- Job: let one finger's linkage spread 10° each way on the back plate of a hand exoskeleton, and hold the two rails it hangs from.
- Datum: the plate's top under the clamp nut, x toward the wrist.
- Post at x = 5.5: 3.9 mm across, top at 11.6 mm, with a foot 12 mm across and 1 mm high. A screw head 5 mm across sits on top.
- Rails: 3 mm thick, 6 mm apart, undersides at 4.2 mm. They must slide lengthwise.
- Clamp: an M2.5 hex-head screw, 5 mm across flats, from below. It meets a 3.9 mm sleeve nut that comes down to 7.5 mm.
- The plate is 3 mm thick, with an arc slot 5.2 mm wide at 11 mm radius ahead of the post, to end the spread.
- Loads: 0.82 N m sideways; 20 N upward about 130 mm ahead of the post.
- 80 a year.

Grooves, a captive screw, a bearing and a stop meet in a block under 20 mm long. Printed nylon makes that in one piece without tooling. Only the 4 mm bore is reamed, and the tower is faced to 11.5 mm, which leaves 0.1 mm of end play under the screw head.

The rails lie in 3.2 mm grooves with 1.2 mm outer walls. A hex pocket, 5.2 mm across flats, stops the clamp screw turning while the nut is worked from above.

A 4.8 mm peg runs in the arc slot. It takes 0.82 / 0.011 = 75 N, about 16 MPa in bending at its root.

An upward push tips the block backward. Its body ends 3.2 mm behind the post's axis, so a spur reaches on to the foot's rim at 6 mm and nearly doubles the lever. The thin spots are 0.9 mm or a little less: in the tower, which must fit between the rails, and between the bore and the hex pocket, where the bore's lead-in leaves only 0.6 mm at the mouth.

The part in FreeCAD (millimetres):

```python
"""Swivel. The origin lies on the plate's top, under the clamp nut."""

import math

import FreeCAD as App
import Part
from FreeCAD import Vector

HEX_HEAD = (5, 1.7)  # ISO 4017 M2.5: across flats, high
CLEAR = {2: 2.2, 2.5: 2.7, 3: 3.2}
GAP = 6
SIDE_PLAY = 0.2
RUNNING_FIT = 0.1
LEAD = 0.3  # lead-in chamfers and broken edges
RAIL_T = 3
BLOCK_CORNER = 0.6
CLAMP_SCREW = 2.5
NUT_D = 3.9
POST_AT = 5.5
POST_BORE = 4
POST_FOOT_D, POST_FOOT, POST_LENGTH = 12, 1, 11.6
SWIVEL_FRONT, SWIVEL_REAR, SWIVEL_WALL = 8, 8.7, 1.2
LEDGE, LIP_TOP, TOWER_TOP = 4.2, 6.2, POST_LENGTH - RUNNING_FIT
GROOVE_W, TONGUE_W = RAIL_T + SIDE_PLAY, GAP - SIDE_PLAY
HEAD_POCKET = (HEX_HEAD[0] + SIDE_PLAY, HEX_HEAD[1] + SIDE_PLAY)  # holds the clamp screw's head: across flats, deep
SPREAD_PEG, SPREAD_PEG_D, SPREAD_PEG_H = Vector(-11, 0, 0), 4.8, 3.6  # from the post
SPUR_END, SPUR_H = POST_AT + POST_FOOT_D / 2, 2  # a spur bears on the rim of the post's foot when the finger is pushed up


def bore(diameter, depth, at):
    """A reamed hole with a lead-in, going up from a point."""
    lead_in = Part.makeCone(diameter / 2 + LEAD, diameter / 2, LEAD, at)
    return lead_in.fuse(Part.makeCylinder(diameter / 2, depth - LEAD, at + Vector(0, 0, LEAD)))


length = SWIVEL_FRONT + SWIVEL_REAR
width = TONGUE_W + 2 * (GROOVE_W + SWIVEL_WALL)

block = Part.makeBox(length, width, LIP_TOP - POST_FOOT, Vector(-SWIVEL_FRONT, -width / 2, POST_FOOT))
block = block.makeFillet(BLOCK_CORNER, [e for e in block.Edges if e.BoundBox.ZLength > 1])

# a tower round the post
tower = Part.makeBox(SWIVEL_REAR, TONGUE_W, TOWER_TOP - LIP_TOP, Vector(0, -TONGUE_W / 2, LIP_TOP))

# the spur
outline = [(SWIVEL_REAR, POST_FOOT), (SPUR_END, POST_FOOT), (SPUR_END, SPUR_H), (SWIVEL_REAR, LIP_TOP)]
points = [Vector(x, -TONGUE_W / 2, z) for x, z in outline]
spur = Part.Face(Part.makePolygon(points + points[:1])).extrude(Vector(0, TONGUE_W, 0))

part = block.multiFuse([tower, spur]).removeSplitter()

grooves = [
    Part.makeBox(length, GROOVE_W, LIP_TOP, Vector(-SWIVEL_FRONT, y - GROOVE_W / 2, LEDGE))
    for y in (-(GAP + RAIL_T) / 2, (GAP + RAIL_T) / 2)
]
part = part.cut(grooves)

peg_end = SPREAD_PEG + Vector(POST_AT, 0, POST_FOOT - SPREAD_PEG_H)
peg = Part.makeCylinder(SPREAD_PEG_D / 2, SPREAD_PEG_H, peg_end)
peg = peg.makeChamfer(LEAD, [e for e in peg.Edges if e.CenterOfMass.z < peg_end.z + LEAD])
part = part.fuse(peg).removeSplitter()

corner_r = HEAD_POCKET[0] / 2 / math.cos(math.pi / 6)
corners = [
    Vector(corner_r * math.cos(math.radians(a)), corner_r * math.sin(math.radians(a)), POST_FOOT)
    for a in range(30, 390, 60)
]
head_pocket = Part.Face(Part.makePolygon(corners + corners[:1])).extrude(Vector(0, 0, HEAD_POCKET[1]))
part = part.cut(head_pocket)

part = part.cut(Part.makeCylinder(CLEAR[CLAMP_SCREW] / 2, TOWER_TOP))
part = part.cut(Part.makeCylinder((NUT_D + SIDE_PLAY) / 2, TOWER_TOP - LIP_TOP, Vector(0, 0, LIP_TOP)))
part = part.cut(bore(POST_BORE, TOWER_TOP, Vector(POST_AT, 0, POST_FOOT)))

result = part.removeSplitter()
Part.show(result)
```
